On the side of a motor, a flat 40 mm wide runs from 20 to 125 mm above the mounting face, and an enclosure on it must join the drive's receptacle to the motor's leads. Measured from the flat's centre line and that face, the flat has M3 threads at ±15 mm, heights 28 and 82.5; leads emerge at 23 to 29 mm and at 118 mm; two mated plugs cover a 29 mm width from 43 to 68 mm, their wire loops rise to 74 mm, and their clamp screw stands 12.2 mm out; the motor housing's own earth screw and lug, at 80 mm, stand 4.9 mm out. The receptacle faces outward at 105.5 mm height, with a 38.1 mm square flange, four M3 holes 29.36 mm apart, and a 28.5 mm body that reaches 13 mm behind the flange with its solder cups. The enclosure needs its own M4 earth point and a dust seal; 1,000 a year.

At 1,000 a year a block of 6061-T6, milled from the back and then the front, avoids a casting die. The box is 40 mm wide, 104.6 mm high and 26.3 mm deep, and is anodised with its earth faces bare.

A duct 20 mm wide and 14 mm deep runs from the lower lead exit up to the receptacle. It widens to 32 mm between heights 34 and 77 mm, round the plugs and their loops. Behind the receptacle a 32 mm chamber takes in the upper exit and leaves a 6 mm front wall, with a 29 mm hole for its body. The M4 earth thread is in the duct's floor at 78 mm.

A recess 0.8 mm deep runs round the whole cavity for a 1 mm gasket, so the box seats on metal and squeezes the rubber by a fifth. All four fixing screws pass outside this seal.

The receptacle's flange covers the upper corners, so no fixing screw sits above 82.5 mm. The box's depth must keep the seal closed there, and the rim above the recess is only 1.1 mm.

The part in OpenSCAD (millimetres):

```openscad
// Connector box, drawn lying on its back: x across from the flat's centre line,
// y up from the mounting face, z outward from the flat.

$fn = 96;
eps = 0.01;

EDGE = 0.3;
TAP_DRILL = [[3, 2.5], [4, 3.3]];  // thread, drill
CLEARANCE = 3.4;  // M3
COUNTERBORE = 6;  // diameter for ISO 4762 heads, M3
DRILL_PAST = 2.5;  // a blind hole runs on past its thread
DRILL_POINT = 140;
FLANGE_T = 20;
BODY_D = 174;
BODY_TOP = 125;
BOX_W = 40;
BOX_FACE = 111;
BOX_EDGE = 0.8;
BOX_TOP = BODY_TOP - 0.2;
BOX_FOOT = FLANGE_T + 0.2;
BOX_WALL = 6;
CHAMBER_D = 32;
DUCT_FOOT = 23.5;
DUCT_W = 20;
DUCT_R = 6;
DUCT_DEPTH = 14;
BAY_FOOT = 34;  // the duct widens round the stators' plugs
BAY_TOP = 77;
BAY_W = 32;
BOX_SCREW_Y = 15;
BOX_SCREW_Z = [28, 82.5];
BOX_SINK = 5.8;
PLUG_THREAD = 9;
RECESS_DEPTH = 0.8;
RECESS_W = 2.2;
FLAT_X = sqrt(pow(BODY_D / 2, 2) - pow(BOX_W / 2, 2));
EARTH_Z = 80;  // earth points of housing and box
EARTH_THREAD = 8;
EARTH_PAST = 2;
BOX_EARTH_Z = EARTH_Z - 2;  // the box's lies lower, so that its bare lug stays 3 mm from the phases' solder cups
PLUG_Z = 105.5;
PLUG_HOLES = 29.36;
PLUG_HOLE = 29;
BOX_HOLES = [for (z = BOX_SCREW_Z, side = [-1, 1]) [side * BOX_SCREW_Y, z]];
PLUG_SCREWS = [for (a = [-1, 1], b = [-1, 1]) [a * PLUG_HOLES / 2, PLUG_Z + b * PLUG_HOLES / 2]];
BOX_DEPTH = BOX_FACE - FLAT_X;

// A drilled hole below z = 0 with a chamfered mouth, tapped to the depth of its thread.
module blind_hole(d, depth, thread) {
    drill = lookup(d, TAP_DRILL);
    end = thread + depth;
    point = drill / 2 / tan(DRILL_POINT / 2);
    rotate_extrude()
        polygon([
            [0, eps], [d / 2 + EDGE, eps], [d / 2 + EDGE, 0], [d / 2, -EDGE],
            [d / 2, -thread], [drill / 2, -thread], [drill / 2, -end], [0, -end - point]
        ]);
}

// A screw's hole down through the box from z = 0, with a sunk head.
module counterbore_hole() {
    translate([0, 0, -BOX_DEPTH - eps])
        cylinder(d = CLEARANCE, h = BOX_DEPTH + 2 * eps);
    translate([0, 0, -BOX_SINK])
        cylinder(d = COUNTERBORE, h = BOX_SINK + eps);
}

module rounded_rectangle(w, h, r) {
    offset(r = r)
        square([w - 2 * r, h - 2 * r], center = true);
}

module box_outline() {
    x = BOX_W / 2;
    c = BOX_EDGE;
    polygon([
        [-x + c, BOX_FOOT], [x - c, BOX_FOOT], [x, BOX_FOOT + c], [x, BOX_TOP - c],
        [x - c, BOX_TOP], [-x + c, BOX_TOP], [-x, BOX_TOP - c], [-x, BOX_FOOT + c]
    ]);
}

module box_duct(margin = 0) {
    translate([0, (DUCT_FOOT + PLUG_Z) / 2])
        rounded_rectangle(DUCT_W + 2 * margin, PLUG_Z - DUCT_FOOT + 2 * margin, DUCT_R + margin);
    translate([0, (BAY_FOOT + BAY_TOP) / 2])
        rounded_rectangle(BAY_W + 2 * margin, BAY_TOP - BAY_FOOT + 2 * margin, DUCT_R + margin);
}

module box_room(margin = 0) {
    box_duct(margin);
    translate([0, PLUG_Z])
        circle(CHAMBER_D / 2 + margin);
}

module box_body() {
    hull() {
        linear_extrude(BOX_DEPTH - BOX_EDGE)
            box_outline();
        linear_extrude(BOX_DEPTH)
            offset(delta = -BOX_EDGE)
                box_outline();
    }
}

difference() {
    box_body();

    // Gasket recess, duct, chamber and earth point
    translate([0, 0, -eps])
        linear_extrude(RECESS_DEPTH + eps)
            box_room(RECESS_W);
    translate([0, 0, -eps])
        linear_extrude(DUCT_DEPTH + eps)
            box_duct();
    translate([0, PLUG_Z, -eps])
        cylinder(d = CHAMBER_D, h = BOX_DEPTH - BOX_WALL + eps);
    translate([0, BOX_EARTH_Z, DUCT_DEPTH])
        rotate([180, 0, 0])
            blind_hole(4, EARTH_PAST, EARTH_THREAD);

    // Plug and screws
    translate([0, PLUG_Z, -eps])
        cylinder(d = PLUG_HOLE, h = BOX_DEPTH + 2 * eps);
    for (p = BOX_HOLES)
        translate([p[0], p[1], BOX_DEPTH])
            counterbore_hole();
    for (p = PLUG_SCREWS)
        translate([p[0], p[1], BOX_DEPTH])
            blind_hole(3, DRILL_PAST, PLUG_THREAD);
}
```
